Both arms of a seated exoskeleton hang from a crossbar. This upright carries it and sets its height. Datum: floor on the column's axis, x forward, y left; heights at mid setting.
- Guide: 30.5 (x) × 70.5 (y), 4 mm corners, z 715 to 938. Travel ±30.
- Crossbar underside: z 1187. A back-pad plate joins the front face, z 1077 to 1161.
- Two M8 hand screws enter from −y at z 778 and 882, into a 16 × 10 × 140 nut bar inside that wall, held by an M3 screw at z 830.
- On the rear face, M3 screws: y −10 at z 1077/1121; y ±28 at z 1156.
- Cables of 10 and 8 mm leave rearward by a bush for a 25 mm hole, y 10, z 1156.
- Inside: a 19 mm gas spring at y −9, z 997 to 1187.
- Keep above z 680.
- Bending: 170 N m forward.
- Quantity: 20 a year.

Guide, cables and gas spring ask for a hollow rectangular section, so it is sawn from 6061-T6 tube, 30 × 70, then drilled and tapped. The guide leaves 0.5 mm for sliding.

A 3 mm wall leaves 24 mm inside for the 19 mm spring. The critical section is at the 25 mm cable hole, which cuts the rear face where bending pulls. With the two M3 holes beside it the section modulus falls to about 3,400 mm³: 170,000/3,400 = 50 MPa. Crossbar and pad plate are welded on close by, which softens the alloy to roughly 110 MPa yield, so the margin is about two.

The tube runs from z 735 to 1187. At the top setting 173 mm still sits in the guide.

The hand-screw holes are 9 mm, in the side wall on the bending axis, where they cost little strength. The nut bar's screw is countersunk, because that face slides in the guide. The rear M3 screws thread straight into the wall.

CAD program (CadQuery, mm):

```python
"""Upper column."""

import cadquery as cq

CLEAR = {3: 3.4, 4: 4.5, 5: 5.5, 6: 6.6, 8: 9}  # clearance drills, ISO 273 medium
SINK = {3: 6.8, 5: 11.3}  # countersinks for ISO 10642
COLUMN_WALL = 3
COLUMN_R = 4
KNOB_Z = (778, 882)
MAST, MAST_LOW, MAST_TOP = (30, 70), 735, 1187  # the upper column
NUT_BAR_Z = sum(KNOB_Z) / 2
MAST_WAY_Z = 1156
WAY_D = 25
WAY_Y = 10
CONTROLLER_Z = 1099
CONTROLLER_SCREWS = (-22, 22)
DISTRIBUTOR_SCREWS = (-28, 28)

MAST_KNOB_HOLES = [(0, z) for z in KNOB_Z]
MAST_BAR_HOLE = [(0, NUT_BAR_Z)]
MAST_CONTROLLER_HOLES = [(CONTROLLER_Z + z, -WAY_Y) for z in CONTROLLER_SCREWS]
MAST_DISTRIBUTOR_HOLES = [(MAST_WAY_Z, y) for y in DISTRIBUTOR_SCREWS]
MAST_WAY = [(MAST_WAY_Z, WAY_Y)]

# outer faces of the walls that are drilled
side = cq.Workplane("XZ", origin=(0, -MAST[1] / 2, 0))  # local (x, z)
back = cq.Workplane("ZY", origin=(-MAST[0] / 2, 0, 0))  # local (z, y)

part = (
    cq.Workplane("XY", origin=(0, 0, MAST_LOW))
    .rect(*MAST)
    .extrude(MAST_TOP - MAST_LOW)
    .edges("|Z")
    .fillet(COLUMN_R)
    .faces("<Z or >Z")
    .shell(-COLUMN_WALL)
)

part = (
    part.copyWorkplane(side)
    .pushPoints(MAST_KNOB_HOLES)
    .hole(CLEAR[8], COLUMN_WALL)
    .copyWorkplane(side)
    .pushPoints(MAST_BAR_HOLE)
    .cskHole(CLEAR[3], SINK[3], 90, COLUMN_WALL)
)

part = (
    part.copyWorkplane(back)
    .pushPoints(MAST_CONTROLLER_HOLES + MAST_DISTRIBUTOR_HOLES)
    .hole(3, COLUMN_WALL)
    .copyWorkplane(back)
    .pushPoints(MAST_WAY)
    .hole(WAY_D, COLUMN_WALL)
)

result = part
```
